Needed, 1,000 a year: the fast shaft that takes drive from a mitre gear to the last reducer of a robot's wrist. It turns at up to 12,000 rpm in oil and passes 0.46 N m at peak. All positions lie along the shaft from the point where the two mitre axes cross. A 5 × 13 × 4 mm bearing sits from −14 to −10 mm, and a 4 × 9 × 4 mm bearing from 50 to 54 mm. The mitre gear has a 6 mm bore, its hub ends at 14.5 mm, and a 2 mm pin crosses it at 12 mm. The reducer's wave generator, with a 7 mm D-shaped bore cut off by 0.8 mm, occupies 28.5 to 37.5 mm. Past it the shaft runs through a 10 mm hole from 45.5 to 50 mm.

Everything slides on from the two ends, so the shaft is thickest in the middle and steps down both ways. A 9 mm collar from 14.5 to 28.5 mm stops the mitre gear on one side and the wave generator on the other, which fixes their distance.

Torque enters at the cross pin and leaves at the flat, so the small bearing journals carry none of it. In the 6 mm section the shear stress is 16 × 460 / (π × 6³) = 11 N/mm², low enough for the 2 mm cross hole. Beyond the generator the shaft thins to 5.2 mm, which leaves 2.4 mm all round in the 10 mm hole and gives the last bearing its shoulder.

At this speed the seats must run true. The shaft is turned from 42CrMo4 and ground at its journals, 0.007 mm over size under the bearings and 0.016 mm under size for the gear.

The model, in CadQuery:

```python
"""Roll shaft. z = 0 is where the two mitre axes cross."""

import math
import cadquery as cq

SNUG = 0.007
CLOSE = 0.016
SHAFT_FLAT = 0.8
HUB_D = 7  # the shaft ends, which carry a flat
TILT_NECK = 25
MITRE_BORE = 6
MITRE_PIN = 12
MITRE_END = 14.5
ROLL_SPIGOT = 3
SPINDLE_END = 50
ROLL_REAR = -14
FINE_LEAD = 0.25


def flank(start, steps, lead):
    """The outside of a turned piece as (radius, z), with a lead-in on each edge that stands out."""
    points, z0 = [], start
    for k, (d, z1) in enumerate(steps):
        rise = [(d - steps[n][0]) / 2 if 0 <= n < len(steps) else lead for n in (k - 1, k + 1)]
        low, high = (min(max(r, 0), lead, (z1 - z0) / 2) for r in rise)
        points += [(d / 2 - low, z0), (d / 2, z0 + low), (d / 2, z1 - high), (d / 2 - high, z1)]
        z0 = z1
    return [p for k, p in enumerate(points) if k == 0 or math.dist(p, points[k - 1]) > 1e-6]


ROLL_WEB = TILT_NECK + ROLL_SPIGOT + 0.5
ROLL_SHAFT = (
    (5 + SNUG, ROLL_REAR + 4),
    (MITRE_BORE - CLOSE, MITRE_END),
    (9, ROLL_WEB),
    (HUB_D, ROLL_WEB + 9),
    (5.2, SPINDLE_END),
    (4 + SNUG, SPINDLE_END + 4),
)

shaft = (
    cq.Workplane("XZ")
    .polyline([(0, ROLL_REAR), *flank(ROLL_REAR, ROLL_SHAFT, FINE_LEAD), (0, SPINDLE_END + 4)])
    .close()
    .revolve(360, (0, 0, 0), (0, 1, 0))
)

shaft_flat = (
    cq.Workplane("XY")
    .box(SHAFT_FLAT, 14, 9, centered=(False, True, False))
    .translate((HUB_D / 2 - SHAFT_FLAT, 0, ROLL_WEB))
)

cross_hole = (
    cq.Workplane("YZ", origin=(0, 0, MITRE_PIN))
    .circle(2 / 2)
    .extrude(MITRE_BORE / 2, both=True)
)

result = shaft.cut(shaft_flat).cut(cross_hole)
```
